The head of a stator winding machine is driven up and down by a toothed belt. This part locks the belt's teeth to a block on the head, and must let the belt be changed.

The belt is 30 mm wide with a tooth pitch of 8 mm, and its teeth are 3.4 mm high. Its band lies sunk in the block, so that the roots of the teeth are level with two flat lands. The lands begin 16 mm to either side of the belt's middle and are 11 mm wide and 60 mm high. They have four M4 threads, 21.5 mm from the belt's middle and 20 mm above and below centre.

Peak pull is 1050 N in either direction along the belt, several times a second over two shifts. We need 30 a year.

Friction alone would be a poor hold on a belt that reverses at every stroke, so the plate has a groove for each tooth. Seven grooves at 8 mm pitch fit its 60 mm length. Each takes 1050 / 7 = 150 N, and on a flank of 30 x 3.4 mm that is only 1.5 MPa.

The grooves are 3.5 mm deep, 0.1 mm more than the teeth, so the plate seats on the lands and not on the belt. They are 5.4 mm wide and 36 mm long with round ends, which leaves 30.6 mm at full width for the 30 mm belt.

The plate is 6 mm thick, with 2.5 mm left under the grooves, and 52 mm wide. It is milled from aluminium 6061-T6, because it travels with the head.

Four M4 screws hold it. At 3000 N each and a friction of 0.15 they resist 1800 N before the plate can slip. Their holes lie beyond the grooves' ends.

The model, in OpenSCAD:

```openscad
// Belt clamp. The belt runs along z with its middle at y = 27; y = 0 is the outer edge of one land, and the face at x = 0 seats on the lands.

$fn = 96;

eps = 0.01;

M4_CLEARANCE = 4.5;
TOOTH_DEPTH = 3.4;
STROKE_BELT_W = 30;
CLAMP_L = 60;
CLAMP_W = 54;
CLAMP_PLATE_T = 6;
CLAMP_SCREWS = [[5.5, 48.5], [-20, 20]];  // y, z

TOOTH_PITCH = 8;
TOOTH_COUNT = 7;
SLOT_W = 5.4;
SLOT_L = STROKE_BELT_W + 6;

// Round-ended slot along Y, cut from the face at x = 0 towards -X.
module slot(width, length, depth) {
    rotate([0, -90, 0])
        translate([0, 0, -eps])
            linear_extrude(depth + eps)
                hull()
                    for (side = [-1, 1])
                        translate([0, side * (length - width) / 2])
                            circle(d = width);
}

// Clearance hole through the plate along X.
module screw_hole() {
    rotate([0, -90, 0])
        translate([0, 0, -eps])
            cylinder(d = M4_CLEARANCE, h = CLAMP_PLATE_T + 2 * eps);
}

difference() {
    translate([-CLAMP_PLATE_T, 1, -CLAMP_L / 2])
        cube([CLAMP_PLATE_T, CLAMP_W - 2, CLAMP_L]);

    for (k = [0 : TOOTH_COUNT - 1])
        translate([0, CLAMP_W / 2, (k - (TOOTH_COUNT - 1) / 2) * TOOTH_PITCH])
            slot(SLOT_W, SLOT_L, TOOTH_DEPTH + 0.1);

    for (y = CLAMP_SCREWS[0], z = CLAMP_SCREWS[1])
        translate([0, y, z])
            screw_hole();
}
```
